On the left side of a drone, one flat servo in the wing and one in the tailplane lie in identical open bays and need a cover that also holds them in place. Measure from the servo's output axis, which runs spanwise, and inboard and outboard from the middle of the arm's thickness. The bay reaches 31 mm forward, 17 aft, 46 inboard and 4 outboard, with 3 mm corner radii. The servo's two lugs are screwed 20 mm inboard, at 26 mm forward and 12 mm aft. Their lower faces are 1 mm below the axis, and the lugs rest on ledges above. The cover's inner face belongs 8.5 mm below the axis. An arm 6 mm wide and 2.6 thick hangs down through the cover and swings 25 degrees each way. The screws are 2.2 mm pan heads. The servo's peak torque is 2 N m. We need 120 a year, for outdoor use.

The cover has to close the bay and clamp the servo with the same two screws, so I give it posts. A plate with two posts and a slot is a simple print in sintered nylon, painted to match the skin around it.

The plate is 1.2 mm thick and leaves 0.2 mm all round in the bay. Two 7 mm posts reach 7.5 mm up to the lugs and press them on their ledges. At peak torque the lugs, 38 mm apart, see a couple of 53 N. On a post's 34 mm² around its hole that is 1.6 MPa.

The screw heads sit in 4.6 mm recesses, 2.2 mm deep, so they stay below the surface.

The slot is 21 mm long and 4 mm wide. At the plate's outer face, 9.7 mm from the axis, the arm swings 4.5 mm each way and is about 3.3 mm to each side of its middle, so about 2.7 mm stays free at each end.

The part in CadQuery (millimetres):

```python
"""Servo cover left."""

import cadquery as cq

HORN_T = 2.6
SERVO_SCREWS = ((-26, -20), (12, -20))
BAY_X, BAY_Y, COVER_Z = (-31, 17), (-46, 4), -8.5


def make_servo_cover_right():
    """Its two posts press the servo's lugs onto their ledges; the arm stands through the slot."""
    bottom = cq.Workplane("XY", origin=(0, 0, COVER_Z - 1.2))
    plate = (
        bottom
        .center(sum(BAY_X) / 2, sum(BAY_Y) / 2)
        .rect(BAY_X[1] - BAY_X[0] - 0.4, BAY_Y[1] - BAY_Y[0] - 0.4)
        .extrude(1.2)
        .edges("|Z")
        .fillet(3)
    )
    posts = (
        cq.Workplane("XY", origin=(0, 0, COVER_Z))
        .pushPoints(SERVO_SCREWS)
        .circle(7 / 2)
        .extrude(-1 - COVER_Z)
    )

    below = cq.Workplane("XY", origin=(0, 0, -20))
    slot = below.rect(21, HORN_T + 1.4).extrude(20)
    screw_holes = below.pushPoints(SERVO_SCREWS).circle(2.5 / 2).extrude(20)
    head_holes = below.pushPoints(SERVO_SCREWS).circle(4.6 / 2).extrude(COVER_Z + 1 + 20)

    return plate.union(posts).cut(slot).cut(screw_holes).cut(head_holes)


piece = make_servo_cover_right()

result = piece.mirror("XZ")
```
